Please design one side of the cover frame for the corridor face of a cleanroom wall. Four identical sides go round a chamber that is 914 mm square outside and already stands in its 930 mm opening. Walls are 100 to 300 mm thick, so the frame must slide along the chamber to the wall face.

Distances are from the chamber's centre line. The chamber's side is at 457 mm and the framing starts at 465 mm; shims fill the gap between. The framing takes M6 or 1/4 inch screws. At each end a 2 mm corner plate ties this side to the next, on an M5 fixing 451 mm along from the middle and 476 mm out.

Hinges already fitted to the chamber stand out 10 mm from one side. The installer takes the frame off and refits it. A sill bears the chamber, so the frame carries little more than itself. It is wiped with isopropanol. Yearly need: 800.

The hinges stand out 10 mm, so a closed frame that fits the chamber closely could not pass over them. Each side is therefore its own angle, and the frame is bolted together in place.

It is laser cut from 2 mm DC01, folded once at a 2 mm inside radius and powder coated. The fold lies 1 mm off the chamber, which lets the frame slide. The face reaches 494 mm from the centre and laps the framing by 29 mm. Its ends are mitred at 45°.

A leg runs 20 mm along the chamber. It makes the angle over 100 times as stiff against bowing off the wall as the flat face alone (about 3,400 against 24 mm⁴). It points away from the wall, so the shims keep their gap.

Four 7 mm holes, 288 mm apart, take the wall screws. The two 5 mm holes near the ends are for clinched studs, whose heads lie flush and leave the wall side flat.

CAD program (CadQuery, mm):

```python
"""Loose flange. z = 0 lies 458 mm out from the chamber's centre line, and y = 0 is the side against the wall."""

import math

import cadquery as cq

SIZE = 914
WALL = 2
HALF = SIZE / 2
FLANGE_HOLE = 7
FLANGE_PITCH = 288
LOOSE_HALF, LOOSE_FLANGE, LOOSE_LEG = HALF + 1, 36, 20  # four angles, bolted together round the shell once it is in the wall
CORNER_STUD = 7
CORNER_HOLE = 5
CORNER_HOLES = [(side * (LOOSE_HALF - CORNER_STUD), LOOSE_FLANGE / 2) for side in (-1, 1)]

root = 2 * WALL
inner_mid = root - WALL * math.sqrt(0.5)
outer_mid = root - root * math.sqrt(0.5)

# leg and bend
leg = (
    cq.Workplane("YZ")
    .moveTo(root, 0)
    .lineTo(LOOSE_LEG, 0)
    .lineTo(LOOSE_LEG, WALL)
    .lineTo(root, WALL)
    .threePointArc((inner_mid, inner_mid), (WALL, root))
    .lineTo(0, root)
    .threePointArc((outer_mid, outer_mid), (root, 0))
    .close()
    .extrude(LOOSE_HALF, both=True)
)

# flange face with mitred ends
flange = (
    cq.Workplane("XZ")
    .polyline([
        (-LOOSE_HALF - root, root),
        (LOOSE_HALF + root, root),
        (LOOSE_HALF + LOOSE_FLANGE, LOOSE_FLANGE),
        (-LOOSE_HALF - LOOSE_FLANGE, LOOSE_FLANGE),
    ])
    .close()
    .extrude(-WALL)
)

wall_holes = (
    cq.Workplane("XZ")
    .center(0, LOOSE_FLANGE / 2)
    .rarray(FLANGE_PITCH, 1, 4, 1)
    .circle(FLANGE_HOLE / 2)  # for M6 or 1/4 inch wall fasteners
    .extrude(-WALL)
)
corner_holes = (
    cq.Workplane("XZ")
    .pushPoints(CORNER_HOLES)
    .circle(CORNER_HOLE / 2)
    .extrude(-WALL)
)

result = leg.union(flange).cut(wall_holes).cut(corner_holes)
```
